- Second side of a planetary gearbox's output carrier: it supports the free ends of four planet pins.
- Datum: carrier axis. Sizes in mm.
- Planet pins: 5 diameter, on a 14 radius at 0°, 90°, 180° and 270°. Each planet loads its pin with 1,446 N at peak, half of it borne here.
- The carrier's four webs end against this part. On a 15.5 radius they take two 4 mm dowels at 45° and 225°, and two M3 screws at 135° and 315°.
- A sun gear, 15.3 over its teeth, turns through the middle.
- Outside is a fixed ring gear, 41 across its tooth tips.
- Axial room is 3.2, between the planets and a flat thrust washer on which this part may run.
- Greased; 100 a year.

A plain disc does this job, 3 mm thick in the 3.2 mm available. It is turned to 40 mm outside, 0.5 mm clear of the ring's teeth, with a 16.5 mm bore that clears the sun by 0.6 mm.

The four pins bring in 4 × 723 × 14 = 40.5 N m. Two dowels can pass that to the webs with 40,500/(2 × 15.5) = 1,306 N each: 104 MPa in shear, and 109 MPa on the hole walls. 42CrMo4 bears this easily.

The two M3 screws only clamp. They are countersunk, since the washer runs against that face.

Six press fits must line up with the carrier. I therefore drill the pin and dowel holes under size, screw the disc to its carrier and ream both in one go, to 4.98 and 3.98 mm. The two are marked and stay together.

The part in OpenSCAD (millimetres):

```openscad
// Cheek. Origin: on the face toward the thrust washer.

$fn = 192;

CLEARANCE = 3.4; // M3
SINK = 2.24; // ISO 10642 head, in diameters
EDGE = 0.3; // chamfer of small pieces
PRESS = 0.02;
DOWEL_D = 4;
PLANETS = 4;
ORBIT = 14;
PIN_D = 5;
CARRIER_D = 40;
CHEEK_T = 3;
CHEEK_BORE = 16.5;
WEB_R = 15.5;
SCREW_D = 3;
eps = 0.01;

module polar(r, angle) {
    rotate([0, 0, angle]) translate([r, 0, 0]) children();
}

module hole(d) {
    translate([0, 0, -eps]) cylinder(d = d, h = CHEEK_T + 2 * eps);
}

// A clearance hole for a countersunk screw, its head at z = 0.
module sunk_hole(size, depth) {
    r = CLEARANCE / 2;
    head_r = SINK * size / 2;
    rotate_extrude()
        polygon([
            [0, -eps],
            [head_r + eps, -eps],
            [r, head_r - r],
            [r, depth + eps],
            [0, depth + eps]
        ]);
}

module cheek() {
    difference() {
        rotate_extrude()
            polygon([
                [CHEEK_BORE / 2, 0],
                [CARRIER_D / 2 - EDGE, 0],
                [CARRIER_D / 2, EDGE],
                [CARRIER_D / 2, CHEEK_T],
                [CHEEK_BORE / 2, CHEEK_T]
            ]);

        for (k = [0 : PLANETS - 1])
            polar(ORBIT, 360 * k / PLANETS) hole(PIN_D - PRESS);

        for (k = [0 : 1]) {
            polar(WEB_R, 45 + 180 * k) hole(DOWEL_D - PRESS);
            polar(WEB_R, 135 + 180 * k) sunk_hole(SCREW_D, CHEEK_T);
        }
    }
}

cheek();
```
